The motor controller sits in a pocket in the end of each drone arm. Design the cap that closes it. Take the centre of the pocket's face as the datum, with y across, z up and x outward.

The face is 78 wide and 104 high, with M4 threads at y = ±26, z = ±42.5. A rubber gasket 1 mm thick lies on it and wants a squeeze of a fifth, however hard the screws are tightened. The gasket has 7.8 mm holes at the screws. The metal under it is a rim 4 mm wide, with a rib 7.4 mm wide at each thread. In the middle of the top edge, the slot for the motor's leads cuts the rim away over 25 mm; the leads pass 5 mm behind the face. The controller stays behind the face.

Above, the motor's flat underside is at z = 52 and juts out 27 mm over the cap. Outward there is room for 45 mm.

Chemical spray and sun hit it all season, and no liquid may reach the boards. It is also the aircraft's colour mark, in red. 8,000 a year.

Sun and colour decide the material: ASA keeps its red outdoors. At 8,000 a year it is injection-moulded, with a 2.4 mm wall and draft on every side.

The squeeze shouldn't depend on the fitter. Four flanged stainless bushes pass through the gasket's holes and land on the metal face. Each has a 3 mm shank, 7 mm outside and 4.3 inside, in a 7.2 mm hole, and a flange 9 mm wide and 1 mm thick under the screw's head. The flange holds 2.2 mm of plastic, which leaves the rim 0.8 mm above the metal. The screw heads sit at the bottom of deep wells, and an M4 x 12 screw bites 8 mm.

Moulded stand-offs would be simpler, but they would yield. An M4 screw at its usual 2 Nm pulls about 2.5 kN, which is 94 MPa on the 26.5 mm² of a 7.4 mm stand-off, and ASA yields at about 45. On a bush's 24 mm² it is 104 MPa; stainless yields at about 200, and the cast aluminium under it at about 160.

Liquid also has two ways in. The gasket's holes are wider than the ribs under them, so it doesn't seal round the screws: an 11 mm EPDM plug is pressed into each 10.6 mm well, over the screw's head. And across the lead slot the gasket has no metal behind it for 25 mm, where no cap can seal. The motor block's designer is asked to mill the slot from above and stop it 3 mm short of the face, which still clears the leads by 2 mm, and to have a bead of silicone laid all round the slot, under the motor.

The cap is 103.4 mm high, which leaves 0.3 mm under the motor. Its front lies 24 mm out, and a tapered nose brings it to 38. The fourteen louvres beside the nose are blind, 0.8 mm deep, so they let no spray in.

CAD program (CadQuery, mm):

```python
"""Red cap. The centre of the pocket's face lies at x = 44, z = -2."""

import cadquery as cq

BLOCK_FACE = 44
BLOCK_W = 78
BLOCK_MID = -2  # height of the pocket's middle
CAP_SCREWS = [(-26, -42.5), (-26, 42.5), (26, -42.5), (26, 42.5)]
CAP_DECK, CAP_NOSE, CAP_WALL, CAP_H = 68, 82, 2.4, 103.4
CAP_RIM = BLOCK_FACE + 0.8


def rect(width, height, radius):
    return cq.Sketch().rect(width, height).vertices().fillet(radius).reset()


def outward(x):
    """A workplane across X, centred on the pocket, that faces the nose."""
    return cq.Workplane("YZ", origin=(x, 0, BLOCK_MID))


def inward(x):
    """A workplane across X, centred on the pocket, that faces the block."""
    return cq.Workplane(cq.Plane(origin=(x, 0, BLOCK_MID), xDir=(0, 1, 0), normal=(-1, 0, 0)))


seat = BLOCK_FACE + 3

cap = outward(CAP_RIM).placeSketch(rect(BLOCK_W, CAP_H, 8)).extrude(CAP_DECK - CAP_RIM, taper=2)
cap = cap.union(outward(CAP_DECK).placeSketch(rect(44, 72, 9)).extrude(CAP_NOSE - CAP_DECK, taper=24))
cap = cap.cut(
    outward(CAP_RIM)
    .placeSketch(rect(BLOCK_W - 2 * CAP_WALL, CAP_H - 2 * CAP_WALL, 8 - CAP_WALL))
    .extrude(CAP_DECK - CAP_WALL - CAP_RIM, taper=2)
)
cap = cap.cut(
    outward(CAP_DECK - CAP_WALL).placeSketch(rect(41, 69, 7.5)).extrude(CAP_NOSE - CAP_DECK, taper=24)
)
cap = cap.union(
    inward(CAP_DECK - 1).pushPoints(CAP_SCREWS).circle(15 / 2).extrude(CAP_DECK - 1 - CAP_RIM, taper=1)
)
# a rubber plug shuts each well
cap = cap.cut(inward(CAP_DECK).pushPoints(CAP_SCREWS).circle(10.6 / 2).extrude(CAP_DECK - seat, taper=1))
# for flanged steel bushes, which set the gasket's squeeze
cap = cap.cut(inward(seat).pushPoints(CAP_SCREWS).circle(7.2 / 2).extrude(seat - BLOCK_FACE, taper=1))
# blind, so that no spray gets in
slots = cq.Sketch().rarray(2 * 28.5, 9, 2, 7).rect(7, 4.5).reset().vertices().fillet(1).reset()
cap = cap.cut(inward(CAP_DECK).placeSketch(slots).extrude(0.8, taper=3))

result = cap
```
